- Left wall of a robot arm's pedestal; it holds one of two gear trains that drive the shoulder.
- Datum: shoulder axis in the pedestal's mid-plane; x forward, y up, z outward.
- Gears at y 0, −63 and −126 are 60, 78 and 60 mm across, at z 38.5–75.5. The outer two shafts run in 34 mm bushes; the middle gear's fixed pin has a 40 mm foot.
- Each mesh carries 18.5 kN, so the pin sees 37 kN, shared with an outer cover at z 76.
- Inside lies the worm case: face at z 30, or 37 ahead of x 62. M8 bolts at (−89, −56), (−70, −185), (142, −152), (142, −70); 10 mm dowels at (−68, −54), (142, −100).
- Base at y −195: M8 bolts at x −38 and 142, z 55.
- Two 5 mm cables and a 3 mm one rise from the base at x 100, z 49; the 5 mm ones leave upward at x 54, z 57.
- Outdoors; 10 a year.

The pin's load decides the material. The cheek takes about half of 37 kN on a seat of 40 × 8 mm: 18 000 / 320 = 56 MPa, and it reverses. I choose 7075 and mill the cheek 46 mm thick.

Three overlapping round rooms take the gears, each 1.5 mm larger across than its teeth. Their floor is at z 38, which leaves 8 mm for the bush and pin seats; all are bored from one side. The top ends 33 mm above the shoulder, 2.2 mm outside the gear room.

Ahead of the gears, a pocket 34 mm deep gives the cables room. They enter through a 12 mm hole in the foot, and the 5 mm ones leave through a 14 mm grommet hole in the top.

The cover is held by nine M5 screws. Because it supports the pin's other end, its dowel hole is drilled and reamed through cover and cheek together. The two then stay a pair.

The part in build123d (millimetres):

```python
"""Left cheek. It is built as its right-hand twin, with z outward, and then mirrored: in the result outward is -z, and the brief's z 30 is -30."""

import math
from dataclasses import dataclass
from functools import cache
from build123d import *

ADD = Mode.ADD
CUT = Mode.SUBTRACT
X, Y, Z = Vector(1, 0, 0), Vector(0, 1, 0), Vector(0, 0, 1)
HERE = Location()
FLIP = Rot(180, 0, 0)


def tan(degrees):
    return math.tan(math.radians(degrees))


def frame(origin, z=Z, x=None):
    """A place with its z axis, and its x axis where that matters."""
    return Plane(origin, x_dir=x, z_dir=z).location


def grid(xs, ys):
    return [(x, y) for x in xs for y in ys]


def above(points, z):
    """Mouths of holes in a face that looks up."""
    return [Pos(x, y, z) for x, y in points]


def below(points, z):
    """Mouths of holes in a face that looks down."""
    return [Pos(x, y, z) * FLIP for x, y in points]


@dataclass(frozen=True, eq=False)
class Screws:
    """Like screws: the seats of their heads, the grip from there to the tapped piece, and how deep the heads are sunk."""

    kind: str
    m: int
    length: float
    grip: float
    at: list
    sink: float = 0


@dataclass(frozen=True)
class Gear:
    """Involute spur teeth; each is thinned by a share of the module."""

    module: float
    teeth: int
    width: float
    pressure: float = 25
    thinning: float = 0.02

    @property
    def r(self):
        return self.module * self.teeth / 2

    @property
    def tip(self):
        return 2 * (self.r + self.module)

    @property
    def backlash(self):
        return self.thinning * self.module


@dataclass(frozen=True)
class WormSet:
    """A single-start right-hand worm of pitch diameter d, and its throated wheel."""

    module: float
    d: float
    length: float
    teeth: int
    width: float
    rim: float

    @property
    def r(self):
        return self.module * self.teeth / 2

    @property
    def lead(self):
        return math.pi * self.module

    @property
    def centres(self):
        return self.r + self.d / 2


PITCH = {3: 0.5, 4: 0.7, 5: 0.8, 6: 1, 8: 1.25, 10: 1.5, 12: 1.75}
CLEARANCE = {3: 3.4, 4: 4.5, 5: 5.5, 6: 6.6, 8: 9, 10: 11, 12: 13}
COUNTERBORE = {3: 6.5, 4: 7.5, 5: 9.5, 6: 11, 8: 14, 10: 17.5}
CAP = "ISO4762"
SUNK = "ISO10642"
LEAD_IN = 0.5  # chamfer on bores, spigots and shaft ends
PIN_FIT = 0.03
GROMMET_HOLE = 14
GUNWALE = 349
LID_T = 12
DECK = GUNWALE + LID_T
SHOULDER_Z = 575
BASE_TOP = 19
BASE_WAY = (-49, 0)
PEDESTAL_BOLTS = Screws(CAP, 8, 25, 9, below(grid((-55, 55), (-138, 42)), BASE_TOP - 9), BASE_TOP - 9 + LID_T)
SHOULDER_WORM = WormSet(5, 50, 70, 30, 38, 163)  # in the case between the cheeks
CHEEK_GEAR, IDLER = Gear(3, 18, 37), Gear(3, 24, 37)  # one train in each cheek
IDLER_Y = -CHEEK_GEAR.r - IDLER.r
CROSS_Y = 2 * IDLER_Y
PEDESTAL_AT = frame((0, -SHOULDER_WORM.centres, SHOULDER_Z - DECK), X, Y)
FOOT_Y = DECK + BASE_TOP - SHOULDER_Z
CASE_HALF = 30
CHEEK_Z = 76
CHEEK_COVER_T = 5
CHEEK_BOSS = 10
WORM_HALF = 37
WORM_STEP = 62
HEEL, TOE, BACK, CASE_TOP, CHEEK_TOP = -82, 152, -108, -40, 33  # side outline of the pedestal
CHEEK_HEAD = [(TOE, -33), (64, CHEEK_TOP), (-91, CHEEK_TOP), (BACK, 16), (BACK, CASE_TOP)]
CHEEK_OUTLINE = [(HEEL, FOOT_Y), (TOE, FOOT_Y), *CHEEK_HEAD]
CHEEK_POCKET = [(45, -183), (122, -183), (122, -32), (64, 8), (64, 26), (45, 26)]  # cable room
CHEEK_FLOOR = 38
CHEEK_BUSH = (30, 34, 28.2, 38.2)
IDLER_SEAT = 40
CHEEK_DOWELS, COVER_DOWEL = [(-68, -54), (142, -100)], (5, -178)
CHEEK_GROMMET = frame((54, CHEEK_TOP, -57), Y)
CHEEK_BOLTS = Screws(CAP, 8, 40, 28, above([(-89, -56), (-70, -185)], CASE_HALF + 28) + above([(142, -152), (142, -70)], WORM_HALF + 28), CHEEK_Z - CASE_HALF - 28)
CHEEK_COVER_SCREWS = Screws(SUNK, 5, 14, CHEEK_COVER_T, above([(-82, -110), (-52, -75), (-20, -180), (30, -180), (142, -125), (142, -53), (37, -101)], CHEEK_Z + CHEEK_COVER_T))
CHEEK_BOSS_SCREWS = Screws(SUNK, 5, 25, CHEEK_COVER_T + CHEEK_BOSS, above([(-70, 12), (38, 15)], CHEEK_Z + CHEEK_COVER_T + CHEEK_BOSS))


def outline(points, r=0):
    """A polygon with round corners; a third number at a point is that corner's own radius."""
    with BuildSketch(mode=Mode.PRIVATE) as sketch:
        with BuildLine():
            Polyline([p[:2] for p in points], close=True)
        make_face()
        for p in points:
            if radius := p[2] if len(p) > 2 else r:
                fillet(sketch.vertices().sort_by_distance((*p[:2], 0))[0], radius)
    return sketch.sketch


def rectangle(x0, x1, y0, y1, r=0):
    return outline([(x0, y0), (x1, y0), (x1, y1), (x0, y1)], r)


def prism(sketch, z0, z1, mode=ADD, at=HERE):
    extrude(at * Pos(0, 0, z0) * sketch, z1 - z0, dir=Plane(at).z_dir, mode=mode)


def block(x0, x1, y0, y1, z0, z1, r=0, mode=ADD, at=HERE):
    prism(rectangle(x0, x1, y0, y1, r), z0, z1, mode, at)


def disc(d, z0, z1, mode=ADD, at=HERE):
    with Locations(at * Pos(0, 0, (z0 + z1) / 2)):
        Cylinder(d / 2, z1 - z0, mode=mode)


def turned(profile, mode=ADD, at=HERE):
    """Revolves points (diameter, z) about z; a third number chamfers that corner."""
    with BuildSketch(Plane.XZ, mode=Mode.PRIVATE) as section:
        with BuildLine():
            Polyline([(p[0] / 2, p[1]) for p in profile], close=True)
        make_face()
        for d, z, size in (p for p in profile if len(p) > 2):
            chamfer(section.vertices().sort_by_distance((d / 2, z, 0))[0], size)
    body = revolve(section.sketch, Axis.Z, mode=Mode.PRIVATE)
    add([place * body for place in (at if isinstance(at, list) else [at])], mode=mode)


def sleeve(bore, d, z0, z1, mode=ADD, at=HERE):
    turned([(bore, z0), (d, z0), (d, z1), (bore, z1)], mode, at)


def drill(mouths, d, depth):
    sleeve(0, d, -depth, 0, CUT, mouths)


def seat(mouths, *steps):
    """A stepped bore, (diameter, depth) from its mouth inward, with a lead-in."""
    profile, z = [(0, 0), (steps[0][0] + 2 * LEAD_IN, 0)], -LEAD_IN
    for d, depth in steps:
        profile += [(d, z), (d, -depth)]
        z = -depth
    turned(profile + [(0, z)], CUT, mouths)


def reamed(mouths, d, depth):
    """Blind reamed holes, with the run-on and point of their drill."""
    pilot, end = round(d - 0.2, 1), -depth - 2
    turned([(0, 0), (d, 0), (d, -depth), (pilot, -depth), (pilot, end), (0, end - pilot / 2 / tan(70))], CUT, mouths)


def tap_drill(m, pitch=None):
    return round(m - (pitch or PITCH[m]) + 0.01, 1)


def clear(screws, at=HERE):
    """Clearance holes, with their countersinks or counterbores."""
    d, top, end = CLEARANCE[screws.m], screws.sink, -screws.grip - 0.6
    if screws.kind == SUNK:
        mouth = 2.24 * screws.m
        head = [(mouth + 2 * top, top), (d, (d - mouth) / 2)]
    else:
        head = [(COUNTERBORE[screws.m], top), (COUNTERBORE[screws.m], 0), (d, 0)] if top else [(d, 0)]
    turned([(0, top), *head, (d, end), (0, end)], CUT, [at * place for place in screws.at])


def tap(screws, through=None, at=HERE):
    """Tapped holes: blind, with the drill's run-on and point, or through a wall of the given thickness."""
    m, pitch, core, top = screws.m, PITCH[screws.m], tap_drill(screws.m), -screws.grip
    if through:
        floor = [(m, top - through), (0, top - through)]
    else:
        end = -screws.length - math.ceil(1.5 * pitch)
        floor = [(m, end), (core, end), (core, end - 2 * pitch), (0, end - 2 * pitch - core / 2 / tan(70))]
    turned([(0, top), (m, top), *floor], CUT, [at * place for place in screws.at])


@cache
def make_right_cheek():
    with BuildPart() as cheek:
        prism(outline(CHEEK_OUTLINE), CASE_HALF, CHEEK_Z)
        block(WORM_STEP - 0.5, TOE, FOOT_Y, CHEEK_TOP, CASE_HALF, WORM_HALF, mode=CUT)
        prism(outline(CHEEK_POCKET, 7.5), WORM_HALF + 5, CHEEK_Z, CUT)
        for y, gear in ((0, CHEEK_GEAR), (IDLER_Y, IDLER), (CROSS_Y, CHEEK_GEAR)):
            disc(gear.tip + 1.5, CHEEK_FLOOR, CHEEK_Z, CUT, Pos(0, y))
        seat(above([(0, 0), (0, CROSS_Y)], CHEEK_FLOOR), (CHEEK_BUSH[1], CHEEK_FLOOR))
        seat(Pos(0, IDLER_Y, CHEEK_FLOOR), (IDLER_SEAT, CHEEK_FLOOR))
        drill(above(CHEEK_DOWELS, CHEEK_Z), 10, CHEEK_Z)
        reamed(Pos(*COVER_DOWEL, CHEEK_Z), 8 - PIN_FIT, 12)
        clear(CHEEK_BOLTS)
        tap(CHEEK_COVER_SCREWS)
        tap(CHEEK_BOSS_SCREWS)
        tap(PEDESTAL_BOLTS, at=PEDESTAL_AT.inverse())
    return cheek.part


@cache
def make_left_cheek():
    with BuildPart() as cheek:
        mirror(make_right_cheek(), Plane.XY)
        drill(CHEEK_GROMMET, GROMMET_HOLE, 14)
        drill(frame((SHOULDER_WORM.centres, FOOT_Y, BASE_WAY[0]), -Y), 12, 14)
    return cheek.part


result = make_left_cheek()
```
